Please design the long side member of a patrol robot's chassis. Two go into each robot, 120 a year.

Measure from the middle of its length and its top face. Six cross members, 40 mm square and flush with its top, butt against its inner side at 101, 330 and 510 mm each way. The axles' springs push up at the ones at 330. Take 3,000 N downwards at mid-length, which covers half the sprung weight in a 3 g bump: two springs at 420 N each, times three, give about 2,500 N.

On top stand two rubber mounts, 50 mm across, with M10 threads facing down into the member at 495 each way. Cover panels are held from above by M5 screws at 150, 250 and 420 each way; nobody can reach a nut inside. Brackets for the side panels sit against its outer side at 182 each way. The outer skin leaves room for 555 mm each way. Road spray reaches it.

The load is a simple beam case: 3,000 N in the middle of a 660 span gives 495 Nm. A 40 x 40 x 3 square tube has a section modulus of about 4,860 mm3, so it sees 102 MPa against 235 for S235. It is also as high as the cross members, so their tops lie flush. Only their side seams lie on a flat face: the top and bottom ones fill the grooves along its rounded corners. The top ones must be ground flush, because the mounts and covers lie across them.

I saw it to 1,060, so that it ends flush with the outer faces of the end cross members. It is powder-coated after welding. The powder leaves most of the inside bare, and spray gets in at the open ends and the 18 mm holes, so I have the inside sprayed with cavity wax after coating, by a lance from each end. The rivet nuts are set first, with a screw in each to keep the wax out of its thread. Through the 18 mm holes the wax is wiped off where the mounts' screw heads bear.

Six 7 mm holes in the top wall take M5 rivet nuts, since the tube is closed. At the rubber mounts the top wall has an 11 mm hole and the bottom wall one of 18. The M10 screw's 16 mm head passes through the bottom and clamps only the top wall, so tightening it can't crush the tube.

The part in build123d (millimetres):

```python
"""Rail. It runs along x; the origin is the middle of its length and of its section, so its top face lies at z = 20."""

from functools import cache
from build123d import *

RAIL = 40
RAIL_WALL = 3
RAIL_X = 530
MOUNT_X = 495
FAIRING_SCREWS_X = (250, 420)
DECK_SCREWS_X = 150
X, Y, Z = Vector(1, 0, 0), Vector(0, 1, 0), Vector(0, 0, 1)
DOWN = (Align.CENTER, Align.CENTER, Align.MAX)


def at(point, z_dir=Z, x_dir=None):
    """A place whose z axis points along z_dir."""
    return Plane(point, x_dir=x_dir or (Y if abs(Vector(z_dir).normalized().X) > 0.9 else X - Vector(z_dir).normalized() * Vector(z_dir).normalized().X), z_dir=z_dir).location


def on_plane(place, points, height=0):
    return [place * Pos(x, y, height) for x, y in points]


def level(z):
    return Pos(0, 0, z)


def bore(places, d, depth):
    """A flat-bottomed hole that goes down from each place."""
    with Locations(*places):
        Cylinder(d / 2, depth, align=DOWN, mode=Mode.SUBTRACT)


def both(half):
    return -half, half


def tube_section(width, height, wall, plane=Plane.XY):
    with BuildSketch(plane) as sketch:
        RectangleRounded(width, height, wall + 1)
        RectangleRounded(width - 2 * wall, height - 2 * wall, 1, mode=Mode.SUBTRACT)
    return sketch.sketch


RIVET_NUT_D = 7


def tube(side, wall, length):
    """Square tube along x, about its middle."""
    extrude(tube_section(side, side, wall, Plane.YZ), length / 2, both=True)


RAIL_NUT_HOLES = on_plane(level(RAIL / 2), [(x, 0) for half in (*FAIRING_SCREWS_X, DECK_SCREWS_X) for x in both(half)])
RAIL_MOUNT_HOLES, RAIL_KEY_HOLES = ([at((x, 0, way * RAIL / 2), Z * way) for x in both(MOUNT_X)] for way in (1, -1))


@cache
def make_rail():
    """Its inside is sprayed with cavity wax from both ends, after powder-coating."""
    with BuildPart() as p:
        tube(RAIL, RAIL_WALL, 2 * RAIL_X)
        bore(RAIL_NUT_HOLES, RIVET_NUT_D, RAIL_WALL)
        bore(RAIL_MOUNT_HOLES, 11, RAIL_WALL)
        bore(RAIL_KEY_HOLES, 18, RAIL_WALL)                           # the mount's bolt passes, and clamps the top wall only
    return p.part


result = make_rail()
```
